This gear turns the wheel shaft of a vehicle drive. It meshes with an idler of 47 teeth, module 3, 20°, 32 mm wide, at a centre distance of 153 mm; the ratio must be 55:47. Take the idler's inner face as zero, outward positive. The shaft's seat is 50.06 mm with two opposite keys, 14 × 9 × 36 mm, and a slightly smaller lead at its inner end. A lock nut presses at 0, and the inner ring of a taper roller bearing takes that force at 41 mm; the ring's face is 60 mm inside and 84 mm outside. Case walls stand at −4 and +43 mm, floor and roof 90 mm from the axis. Torque is 253 N·m rated and 634 N·m at starts, both ways, at up to 68 rpm in an oil bath. Keep the weight down. We build 300 a year.

The ratio and centre distance fix 55 teeth of module 3, and I match the idler's 32 mm width. At the start the teeth push with 634/0.0825 = 7.7 kN. With a form factor of 0.41 the root sees 7,700/(32 × 3 × 0.41) = 195 MPa, in both directions, which case-hardened 16MnCr5 takes well. The blank is turned, hobbed, broached and hardened; then the bore is ground to 50 mm, a press fit of 0.06 mm.

A 76 mm collar carries the gear on to 41 mm, so the nut's force goes straight into the bearing's ring. The collar also leaves 9 mm of steel over the keyways. Both keyways are cut in one line across the bore.

Six 25 mm holes on a 112 mm circle save about 0.7 kg. They leave 10 mm under the tooth roots and 5.5 mm to the collar.

The part in CadQuery (millimetres):

```python
"""Output gear."""

import math
import cadquery as cq

EDGE, LEAD_IN = 0.5, 1  # chamfers
GEAR_KEY = (14, 9, 36, 5.5, 3.8)
MODULE = 3
GEAR_TEETH = 55
BACKLASH = 0.15
GEAR_W = 32
GEAR_L = 41
GEAR_BORE = 50
GEAR_HUB = 76
GEAR_HOLE, GEAR_CIRCLE = 25, 112  # lightening holes


def tip_d(module, teeth):
    return module * (teeth + 2)


def tooth_gaps(module, teeth, backlash, width):
    """The gaps between involute spur teeth of 20 degrees, with a tooth on +X."""
    pressure = math.radians(20)
    pitch_r = module * teeth / 2
    base, past_tip, root = pitch_r * math.cos(pressure), pitch_r + 1.1 * module, pitch_r - 1.25 * module
    middle = (root + past_tip) / 2

    def flank(r, side):
        roll = math.acos(base / r)
        half = (math.pi * module / 2 + backlash) / (2 * pitch_r) - math.tan(pressure) + pressure + math.tan(roll) - roll
        return r * math.cos(half), side * r * math.sin(half)

    gap = (
        cq.Workplane("XY")
        .moveTo(*flank(root, -1))
        .threePointArc(flank(middle, -1), flank(past_tip, -1))
        .lineTo(*flank(past_tip, 1))
        .threePointArc(flank(middle, 1), flank(root, 1))
        .close()
        .extrude(width)
        .val()
    )
    return cq.Workplane("XY").polarArray(0, 180 / teeth, 360, teeth).eachpoint(lambda loc: gap.moved(loc))


def make_output_gear():
    hub = cq.Workplane("XY").circle(GEAR_HUB / 2).extrude(GEAR_L).faces(">Z").edges().chamfer(EDGE)
    blank = (
        cq.Workplane("XY")
        .circle(tip_d(MODULE, GEAR_TEETH) / 2)
        .extrude(GEAR_W)
        .union(hub)
        .faces(">Z")
        .workplane(origin=(0, 0, GEAR_L))
        .hole(GEAR_BORE)
        .edges(cq.selectors.RadiusNthSelector(0))
        .chamfer(LEAD_IN)
    )
    return (
        blank.cut(tooth_gaps(MODULE, GEAR_TEETH, BACKLASH, GEAR_W))
        .faces(">Z")
        .workplane(origin=(0, 0, GEAR_L))
        .rect(GEAR_BORE + 2 * GEAR_KEY[4], GEAR_KEY[0])
        .cutThruAll()
        .faces(">Z")
        .workplane(origin=(0, 0, GEAR_L))
        .polarArray(GEAR_CIRCLE / 2, 30, 360, 6)
        .hole(GEAR_HOLE)
    )


result = make_output_gear()
```
